We need a disk that meters 0.1 ml of powder per turn. Datum: its axis and underside, z up.

- It turns between two polished steel plates 6 mm apart, pressed together with about 20 N.
- A carrier 5.8 mm thick surrounds and drives it with up to 0.85 N m. The carrier's hole is 46.1 mm across, with a flat 21.05 mm from the axis on +x and 4 mm corner radii.
- The disk must turn a 5.97 mm spindle through its 2 x 12 mm cross pin. The pin lies 1.5 mm under the top plate, 40° from +x toward +y.
- Powder enters from above at -y and leaves below at +y, both 14 mm off the axis. In the filling position, the powder's place is at -y.
- Over the outlet a sprung 5 mm ball dips 0.3 mm to loosen the powder.

Users change and wash the disk by hand, and it must not go in upside down. 40 a year.

The disk rubs on steel without grease and is washed often, so I turn it from acetal rod. Flat and slot are then milled and the pocket bored.

At 46 mm across, with its flat at 21 mm, it has 0.05 mm of play in the carrier. The peak torque acts about 8.5 mm out along the flat: 0.85 N m / 8.5 mm = 100 N, which acetal takes.

The pocket goes right through the 6 mm thickness. It measures 4.1 mm above and 5.1 mm below, which makes 100 mm³. The taper lets the plug go as soon as the ball has moved it. Another dose needs only another bore.

The spindle's bore is 6.03 mm. A slot of 15 x 2.6 mm, 3 mm deep, takes the cross pin with room below it. The slot is in the top face only, so an upside-down disk stands on the pin and cannot seat.

The part in FreeCAD (millimetres):

```python
"""Small disk."""

import math
import FreeCAD as App
import Part
from FreeCAD import Vector

DISK_D = 46
DISK_T = 6
DISK_FLAT = 21
SPARE_SHOTS = (200, 100, 50)
POCKET_R, POCKET_FLARE = 14, 1  # the pocket is this much wider below than above, and lets go of its plug at the first push
CROSS_SLOT = (15, 2.6, 3)
DISK_BORE = 6.03
STIRRER_TURN = 40  # the cross pin and its slot lie this many degrees from +x toward +y


def disk_outline(play=0):
    """A circle with one flat, which keys it."""
    r = DISK_D / 2 + play
    flat = DISK_FLAT + play
    corner = 4
    # centre of the upper corner's rounding, and the direction to it
    cx = flat - corner
    cy = math.sqrt((r - corner) ** 2 - cx**2)
    angle = math.atan2(cy, cx)
    x, y = r * math.cos(angle), r * math.sin(angle)
    mx = cx + corner * math.cos(angle / 2)
    my = cy + corner * math.sin(angle / 2)
    edges = [
        Part.LineSegment(Vector(flat, -cy, 0), Vector(flat, cy, 0)).toShape(),
        Part.Arc(Vector(flat, cy, 0), Vector(mx, my, 0), Vector(x, y, 0)).toShape(),
        Part.Arc(Vector(x, y, 0), Vector(-r, 0, 0), Vector(x, -y, 0)).toShape(),
        Part.Arc(Vector(x, -y, 0), Vector(mx, -my, 0), Vector(flat, -cy, 0)).toShape(),
    ]
    return Part.Face(Part.Wire(edges))


def slot_outline(length, width):
    """A slot with round ends, along x."""
    r = width / 2
    c = length / 2 - r
    edges = [
        Part.LineSegment(Vector(-c, -r, 0), Vector(c, -r, 0)).toShape(),
        Part.Arc(Vector(c, -r, 0), Vector(c + r, 0, 0), Vector(c, r, 0)).toShape(),
        Part.LineSegment(Vector(c, r, 0), Vector(-c, r, 0)).toShape(),
        Part.Arc(Vector(-c, r, 0), Vector(-c - r, 0, 0), Vector(-c, -r, 0)).toShape(),
    ]
    return Part.Face(Part.Wire(edges))


def pocket_sizes(volume):
    """Upper and lower diameter of the tapered pocket that holds a volume."""
    mean = round(math.sqrt(4 * volume / (math.pi * DISK_T) - POCKET_FLARE**2 / 12), 2)
    return mean - POCKET_FLARE / 2, mean + POCKET_FLARE / 2


volume = SPARE_SHOTS[1]

upper, lower = pocket_sizes(volume)
disk = disk_outline().extrude(Vector(0, 0, DISK_T))
disk = disk.cut(Part.makeCylinder(DISK_BORE / 2, DISK_T))
disk = disk.cut(Part.makeCone(lower / 2, upper / 2, DISK_T, Vector(0, -POCKET_R, 0)))

slot = slot_outline(*CROSS_SLOT[:2]).extrude(Vector(0, 0, CROSS_SLOT[2]))  # drives the spindle's cross pin
slot.Placement = App.Placement(
    Vector(0, 0, DISK_T - CROSS_SLOT[2]), App.Rotation(Vector(0, 0, 1), STIRRER_TURN)
)
disk = disk.cut(slot)

result = disk
Part.show(result)
```
